Behind the rotating head of a pipe saw, a greased pinion drives a ring gear right beside live slip rings. It needs a cover. Measure from the ring gear's axis and from the fixed steel plate behind it, which is 20 mm thick and may be tapped.

- Pinion: 95 mm across its tips, centred at a radius of 290 mm, ending 40 mm from the plate. It meshes toward the axis.
- Grease hoop round the ring gear: outside radius 265 mm, with a 25° opening at the pinion. The cover must close this opening.
- Felt strip round the hoop, 12 mm wide: across the opening it needs a seat 45 mm from the plate.
- Nearest slip ring: 400 V, turning, from a radius of 345 mm outward, its face 45 mm from the plate.
- Turning insulation from a radius of 322 mm, 48 mm from the plate.
- Series: 60 a year.

The space between the pinion and the first slip ring decides this part. The pinion's teeth reach a radius of 337.5 mm and the 400 V ring starts at 345. A metal cover would stand 3 mm from a live conductor, so I mill the cover from phenolic laminate, which insulates and stands grease.

It is a 30° sector from a radius of 265 to 342 mm. It laps each end of the hoop by 2.5°, or 11.6 mm, and is bedded there in sealant. Its height of 45 mm gives the felt its seat and stays 3 mm below the turning insulation.

A pocket, open toward the ring gear, leaves 1.5 mm round and above the pinion. What remains is 3 mm of wall at the thinnest point and a 3.5 mm roof, enough for a part that carries no load.

Two M6 screws hold it. Their heads sit in 20 mm counterbores on a 12 mm floor, deep below the live ring, with wide washers to spare the laminate.

The part in CadQuery (millimetres):

```python
"""Pinion guard."""

from math import cos, radians, sin
import cadquery as cq

GEAR_BAND_D = 530
MODULE = 5
RING_TEETH = 99
PINION_TEETH = 17
PINION_U = MODULE * (RING_TEETH + PINION_TEETH) / 2
PINION_L = 40
PINION_GUARD_R, PINION_GUARD_ANGLE, PINION_GUARD_H, PINION_GUARD_SPOT, PINION_ROOM = 342, 30, 45, 12, 1.5
METRIC = {4: (0.7, 4.5, 7, 3, 7, 3.2), 5: (0.8, 5.5, 8.5, 4, 8, 4.7), 6: (1, 6.6, 10, 5, 10, 5.2), 8: (1.25, 9, 13, 6, 13, 6.8),
          10: (1.5, 11, 16, 8, 16, 8.4), 12: (1.75, 13.5, 18, 10, 18, 10.8), 16: (2, 17.5, 24, 14, 24, 14.8),
          20: (2.5, 22, 30, 17, 30, 18), 24: (3, 26, 36, 19, 36, 21.5)}
CLEAR = {d: row[1] for d, row in METRIC.items()}


def polar(r, angle, about=(0, 0)):
    return about[0] + r * cos(radians(angle)), about[1] + r * sin(radians(angle))


PINION_GUARD_SCREWS = [polar(325, angle) for angle in (-12.5, 12.5)]

# an insulating cap over the pinion; it laps both ends of the gear guard, bedded in sealant
inside, room = GEAR_BAND_D / 2, MODULE * (PINION_TEETH + 2) + 2 * PINION_ROOM
half = PINION_GUARD_ANGLE / 2
guard = (
    cq.Workplane("XY")
    .moveTo(*polar(inside, -half))
    .lineTo(*polar(PINION_GUARD_R, -half))
    .threePointArc((PINION_GUARD_R, 0), polar(PINION_GUARD_R, half))
    .lineTo(*polar(inside, half))
    .threePointArc((inside, 0), polar(inside, -half))
    .close()
    .extrude(PINION_GUARD_H)
)
pocket = (
    cq.Workplane("XY")
    .center(PINION_U / 2, 0)
    .slot2D(PINION_U + room, room)
    .extrude(PINION_L + PINION_ROOM)
)
guard = (
    guard.cut(pocket)
    .faces(">Z")
    .workplane(origin=(0, 0, 0))
    .pushPoints(PINION_GUARD_SCREWS)
    .cboreHole(CLEAR[6], 20, PINION_GUARD_H - PINION_GUARD_SPOT)
)

result = guard
```
